- Closes a flat cable duct on the side of a welding robot's shoulder; comes off for cable work.
- Datum: the shoulder axis and the duct's joint face; x to the rear, y up.
- The duct's rim is flat and 16 mm wide. Its outline is a 62 mm radius about the axis, running by tangents into an end with corners at (164, −262), (230, −262), (270, −225), (270, −147) and (229, −147). The rim can be tapped where the lid needs it.
- A sleeved cable bundle stands up to 20 mm above the joint face, as far as x 190. Behind that it dips toward the column.
- Dust, oil mist and spatter must stay out. People lean on it and tools strike it.
- Yearly need: 1,500.

The lid is a shallow shell with one open side, so it leaves a steel die without cores. At 1,500 a year the die pays, and gives a smoother skin than sand. The material is A356, painted.

The crown rises 28 mm over the joint. Under its 5 mm roof the cables have 23 mm, 3 more than they need. Toward the rear the roof slopes down with them. The side walls are 7 to 8 mm thick and stand over the inner part of the rim.

Outside them runs a flange 6 mm thick, milled flat below so that it can seal. It is bedded in flange sealant, renewed whenever the lid comes off, as bare metal would let oil mist through between the screws. Eight M6 screws hold it, none more than about 150 mm from the next, so the flange stays pressed down between them. The crown stands back in a scallop round each screw to let the head and key in. Two neighbouring screws share one long flute.

The part in CadQuery (millimetres):

```python
"""Duct lid. The shoulder axis stands at x -150, y 565, and the joint face at z 236; z points out of the duct."""

import math
import cadquery as cq

SHOULDER_OUT, SHOULDER_UP = 150, 565
J2_AT = (-SHOULDER_OUT, SHOULDER_UP)

DUCT_R, DUCT_JOINT, DUCT_FLANGE, DUCT_TOP, DUCT_RIM_WIDE = 62, 236, 6, 264, 16
DUCT_LID_SCREWS = [(-188, 602), (-106, 595), (-183, 523), (-85, 420), (-17, 348), (-4, 490), (76, 408), (98, 332)]
SCREW_HOLE, SCREW_BORE, SCREW_SUNK = 6.6, 11, 1  # M6 clearance hole and counterbore
LID_SCALLOP, LID_FLUTE = 16, DUCT_LID_SCREWS[5:7]  # the crown stands back round each screw, and between these two


def keyhole(r, corners, z, centre):
    """A circle that runs on by its two tangents into corners, which go round counter-clockwise."""
    def touch(x, y, side):
        x, y = x - centre[0], y - centre[1]
        return math.degrees(math.atan2(y, x) + side * math.acos(r / math.hypot(x, y)))

    def on_circle(angle):
        return centre[0] + r * math.cos(math.radians(angle)), centre[1] + r * math.sin(math.radians(angle))

    start, end = touch(*corners[-1][:2], 1), touch(*corners[0][:2], -1)
    arc = [on_circle(a) for a in (start, start + (end - start) % 360 / 2, end)]
    wire = (
        cq.Workplane("XY", origin=(0, 0, z))
        .moveTo(*arc[0])
        .threePointArc(arc[1], arc[2])
        .polyline([c[:2] for c in corners], includeCurrent=True)
        .close()
        .val()
    )
    for x, y, radius in corners:
        corner = min(wire.Vertices(), key=lambda v: math.hypot(v.X - x, v.Y - y))
        wire = wire.fillet2D(radius, [corner])
    return wire


def lump(wire, high, edge, taper):
    """A drafted cast body with its far edges rounded."""
    return cq.Workplane("XY").add(wire).toPending().extrude(high, taper=taper).faces(">Z").edges().fillet(edge)


def duct_plan(inset, z):
    k = inset * 0.41
    return keyhole(DUCT_R - inset, [(14 + k, 303 + inset, 14), (80 - k, 303 + inset, 14), (120 - inset, 340 + k, 14),
                                    (120 - inset, 418 - inset, 12), (79 - k, 418 - inset, 12)], z, J2_AT)


def lid_scallops(across, z, high):
    (ax, ay), (bx, by) = LID_FLUTE
    return (
        cq.Workplane("XY", origin=(0, 0, z))
        .pushPoints([p for p in DUCT_LID_SCREWS if p not in LID_FLUTE])
        .circle(across / 2)
        .pushPoints([((ax + bx) / 2, (ay + by) / 2)])
        .slot2D(math.hypot(bx - ax, by - ay) + across, across, math.degrees(math.atan2(by - ay, bx - ax)))
        .extrude(high, taper=-3)
    )


slope = cq.Workplane(cq.Plane(origin=(44, 0, DUCT_TOP), normal=(16, 0, 70)))  # the crown falls off toward the rear

crown = (
    lump(duct_plan(8, DUCT_JOINT + 2), DUCT_TOP - DUCT_JOINT - 2, 8, 5)
    .cut(slope.box(1500, 1500, 100, centered=(True, True, False)))
    .cut(lid_scallops(LID_SCALLOP, DUCT_JOINT + DUCT_FLANGE, 30))
)

room = (
    lump(duct_plan(DUCT_RIM_WIDE, DUCT_JOINT - 2), DUCT_TOP - DUCT_JOINT - 3, 3, 3)
    .cut(slope.workplane(offset=-5).box(1500, 1500, 100, centered=(True, True, False)))
    .cut(lid_scallops(LID_SCALLOP + 14, DUCT_JOINT + DUCT_FLANGE - 9, 32))
)

lid = lump(duct_plan(0, DUCT_JOINT - 2), DUCT_FLANGE + 2, 2, 3).union(crown).cut(room)

# milled joint face
lid = lid.cut(cq.Workplane("XY", origin=(-40, 465, DUCT_JOINT - 12)).box(500, 500, 12, centered=(True, True, False)))

# clearance holes, with their counterbores
lid = (
    lid.copyWorkplane(cq.Workplane("XY", origin=(0, 0, DUCT_JOINT + DUCT_FLANGE)))
    .pushPoints(DUCT_LID_SCREWS)
    .cboreHole(SCREW_HOLE, SCREW_BORE, SCREW_SUNK)
)

result = lid
```
